A teapot's lid turns on a 1.9 mm pin lying crosswise, 40.3 mm behind the pot's axis and 72.3 mm above the table, and this fixed half of the hinge holds the pin's ends. It stands on the pot's shoulder, which is level at 67.7 mm out to 45.9 mm from the axis and then falls away at 34 mm radius; a rim 70 mm high reaches 41.8 mm from the axis with a low flange to 42.6 mm, and a handle socket begins at 49.4 mm. Between the held ends turns the lid's knuckle, 7.8 mm wide and 4 mm in diameter, through 86 degrees. All faces get 0.02 mm of silver, a 20 N sideways push can act on the open lid 47 mm above the shoulder, and the yearly need is 1,000.

The only free footing is the strip of shoulder between rim and socket, while the pin lies above the rim. That makes the leaf a wedge: a foot 4.3 mm long on the shoulder, and knuckles of 2 mm radius that overhang the rim with 0.3 mm to spare.

It is milled from nickel silver bar, with a flat underside. This touches the shoulder midway along the foot and leaves room for solder on both sides: 0.05 mm at the toe and the middle of the heel, 0.11 mm at the heel's corners. A width of 16 mm gives the foot its strength against the side push: 20 × 47 = 940 N·mm over 4.3 × 16²/6 = 183 mm³ is 5 MPa in the solder.

The 2 mm hole is reamed in one pass before the slot parts the knuckles, so both stay in line. The slot is 8 mm wide, which leaves 0.12 mm of end play once everything is plated. Its floor lies 2.6 mm from the pin's centre and clears the turning knuckle by 0.6 mm. Countersinks let the pin's ends be spread flush.

CAD program (FreeCAD, mm):

```python
"""Body leaf."""

import FreeCAD as App
import Part
from FreeCAD import Vector
from math import copysign, cos, radians, sin, sqrt

SOLDER_GAP = 0.05
BOTTOM_Z = 4
BELT = 10.5  # the upright stretch where the pot is widest
REGISTER = [36, (3, 60), (2.5, -47)]  # the pot's bottom and the step round it
BOWL = [*REGISTER, (80, 19), (19.5, 58)]
SHOULDER = [(22.5, 62), (34, 28)]
PIN_SINK = 0.4
HINGE = Vector(-40.3, 0, 72.3)
HINGE_W, KNUCKLE_R = 16, 2
HINGE_HOLE = 2
MIDDLE_W = 8
LEAF_HEEL, LEAF_TOE, HEEL_H, LEAF_SLOPE = -48.8, -44.5, 2, 30
SLOT_TILT, SLOT_DEPTH = 30, 2.6


def way(angle):
    return Vector(cos(radians(angle)), sin(radians(angle)), 0)


def curve_end(start, heading, steps):
    """The end of a run of tangent lines and arcs from start."""
    at = Vector(*start)
    for step in steps:
        if isinstance(step, tuple):
            radius, turn = copysign(step[0], step[1]), step[1]
            at = at + (way(heading + 90) - way(heading + turn + 90)) * radius
            heading += turn
        else:
            at = at + way(heading) * step
    return at


BODY_TOP = curve_end((0, BOTTOM_Z, 0), 0, [*BOWL, BELT, *SHOULDER])


def body_z(r):
    """The height of the body's outside at radius r, on the shoulder's upper arc or the flat inside it."""
    crown_r = SHOULDER[-1][0]
    return BODY_TOP.y - crown_r + sqrt(crown_r**2 - max(r - BODY_TOP.x, 0) ** 2)


def pin_hole(d, length):
    """A hole along y that is countersunk at both ends; also the shape of the pin that is peened into it."""
    r, end = d / 2, length / 2
    along = Vector(0, 1, 0)
    shank = Part.makeCylinder(r, length - 2 * PIN_SINK, Vector(0, PIN_SINK - end, 0), along)
    sinks = [
        Part.makeCone(r + PIN_SINK, r, PIN_SINK, Vector(0, -end, 0), along),
        Part.makeCone(r, r + PIN_SINK, PIN_SINK, Vector(0, end - PIN_SINK, 0), along),
    ]
    return shank.multiFuse(sinks)


def body_leaf_side():
    """The body leaf's side view, about the pin."""
    heel, toe = (Vector(x - HINGE.x, body_z(-x) + SOLDER_GAP - HINGE.z, 0) for x in (LEAF_HEEL, LEAF_TOE))
    knuckle = way(90 + LEAF_SLOPE) * KNUCKLE_R
    bottom = Vector(0, -KNUCKLE_R, 0)
    # the middle of the arc that leaves the knuckle's bottom towards -x and ends at the toe
    chord = toe - bottom
    halfway = way(180) + chord / chord.Length
    middle = bottom + halfway * (chord.Length / halfway.Length**2)
    wire = Part.Wire([
        Part.Arc(knuckle, Vector(KNUCKLE_R, 0, 0), bottom).toShape(),
        Part.Arc(bottom, middle, toe).toShape(),  # clears the rim
        Part.makePolygon([toe, heel, heel + Vector(0, HEEL_H, 0), knuckle]),
    ])
    return Part.Face(wire)


slot = Part.makeBox(20, MIDDLE_W, 10, Vector(-10, -MIDDLE_W / 2, -SLOT_DEPTH))
slot.rotate(Vector(0, 0, 0), Vector(0, 1, 0), SLOT_TILT)

leaf = body_leaf_side().extrude(Vector(0, 0, HINGE_W))
leaf.translate(Vector(0, 0, -HINGE_W / 2))
leaf.rotate(Vector(0, 0, 0), Vector(1, 0, 0), 90)

result = leaf.cut(slot).cut(pin_hole(HINGE_HOLE, HINGE_W))
Part.show(result)
```
